The upper end of a motor burette's drive frame is yours. It ties two guide rods together, carries the glass cylinder's seat and holds the top bearing of the lead screw.

Positions are in mm from the piston's axis, looking at the plate's underside: x right, y rearward.

- Guide rods: 8 mm, ends tapped M4, at (±26,12). They set the frame square.
- Seat, on top: 43 across, with a 17.94 spigot 3 long on the axis and M4 threads at (±16,0). Dosing pulls it up with 90 N.
- Lead screw at (0,17): its shoulder is level with the underside. Above it go a bearing 12 across and 4 high, and a disc spring 12.5 across, pressed to 0.55 high, which pushes up with 130 N.
- Carriage: its flat top stops against the underside.
- Limit board: upright against y 46, M3 screw at x 7.

The case opening leaves 37 mm to the nearer side and 30 in front. Screw heads hang 8 mm above the underside. Build 1,000 a year.

Rods, seat and screw must line up through this one plate, so I mill it from 6 mm aluminium 6061 and cut all the locating holes to one datum.

The rods stand in 8.02 mm seats, 2 mm deep, which place them better than their M4 screws could. An 18 mm hole centres the cylinder seat's spigot. The seat's screws are countersunk from below, because the carriage comes right up to this face and a raised head would take the blow.

Bearing and spring sit in a pocket 12.6 mm across and 4 + 0.55 = 4.55 mm deep, which sets the spring's squeeze.

Dosing and spring together push up with 90 + 130 = 220 N between the rods. That bends the middle with 110 x 26 = 2,860 N mm. With hole and pocket taken out, 39.4 mm of width is left, so the stress is about 12 MPa, low for this alloy.

The plate is 68 x 70 mm. It reaches 2.5 mm past the seat in front, and its rear edge has an M3 thread for the limit board.

CAD program (OpenSCAD, mm):

```openscad
// Top plate. Drawn upside down.

$fn = 96;
eps = 0.01;

SCREW_Y = 17;  // the screw stands close to the piston, as the bushings bear the couple between them
GUIDE = [26, 12];
GUIDE_D = 8;
GUIDE_SEAT = 2;
PLATE_T = 6;
PLATE_W = 68;
PLATE_REAR = 46;
PLATE_R = 6;
TOP_FRONT = -24;
TOP_THRUST = [12, 5, 4];
DISC_SPRING = [12.5, 6.2, 0.55];  // DIN 2093 C 12.5, 0.8 high when free: 130 N on both thrust bearings, against 70 N of pull in filling
SEAT_SCREW_X = 16;
SEAT_SPIGOT = 18;
LIMIT_SCREW_X = 7;

// A rounded rectangle, extruded from z0 to z1.
module pad(w, h, r, z0, z1, x = 0, y = 0) {
    translate([x, y, z0])
        linear_extrude(z1 - z0)
            offset(r = r)
                square([w - 2 * r, h - 2 * r], center = true);
}

TO_REAR = [-90, 0, 0];
GUIDES = [for (s = [-1, 1]) [s * GUIDE[0], GUIDE[1]]];
SEAT_SCREWS = [for (s = [-1, 1]) [s * SEAT_SCREW_X, 0]];
EDGE_TAP = 7;
EDGE_DRILL = 9;

// A blind tapped or reamed hole from Z = 0 downward, with a flat floor.
module tapped(d, core, thread, deep) {
    translate([0, 0, -deep]) cylinder(h = deep + eps, d = core);
    translate([0, 0, -thread]) cylinder(h = thread + eps, d = d);
}

// A through hole with a flat seat, from Z = 0 downward.
module counterbore_hole(r, seat_r, seat_depth) {
    translate([0, 0, -PLATE_T - eps]) cylinder(h = PLATE_T + 2 * eps, r = r);
    translate([0, 0, -seat_depth]) cylinder(h = seat_depth + eps, r = seat_r);
}

// A through hole with a 90 degree countersink, from Z = 0 downward.
module countersink_hole(r, sink_r) {
    translate([0, 0, -PLATE_T - eps]) cylinder(h = PLATE_T + 2 * eps, r = r);
    translate([0, 0, r - sink_r]) cylinder(h = sink_r - r + eps, r1 = r, r2 = sink_r + eps);
}

// The blank: seats for the guide rods in the underside, which is on top as drawn, and a thread in the rear edge for the limit board.
module drive_plate(front) {
    difference() {
        pad(PLATE_W, PLATE_REAR - front, PLATE_R, 0, PLATE_T, 0, (PLATE_REAR + front) / 2);
        for (p = GUIDES)
            translate([p[0], p[1], PLATE_T])
                counterbore_hole(2.25, GUIDE_D / 2 + 0.01, GUIDE_SEAT);
        translate([LIMIT_SCREW_X, PLATE_REAR, PLATE_T / 2])
            rotate(TO_REAR)
                tapped(3, 2.5, EDGE_TAP, EDGE_DRILL);
    }
}

TOP_POCKET = [DISC_SPRING[0] + 0.1, TOP_THRUST[2] + DISC_SPRING[2]];

difference() {
    drive_plate(TOP_FRONT);
    translate([0, 0, -eps])
        cylinder(h = PLATE_T + 2 * eps, d = SEAT_SPIGOT);
    for (p = SEAT_SCREWS)
        translate([p[0], p[1], PLATE_T])
            countersink_hole(2.25, 4.6);
    translate([0, SCREW_Y, PLATE_T - TOP_POCKET[1]])
        cylinder(h = TOP_POCKET[1] + eps, d = TOP_POCKET[0]);
}
```
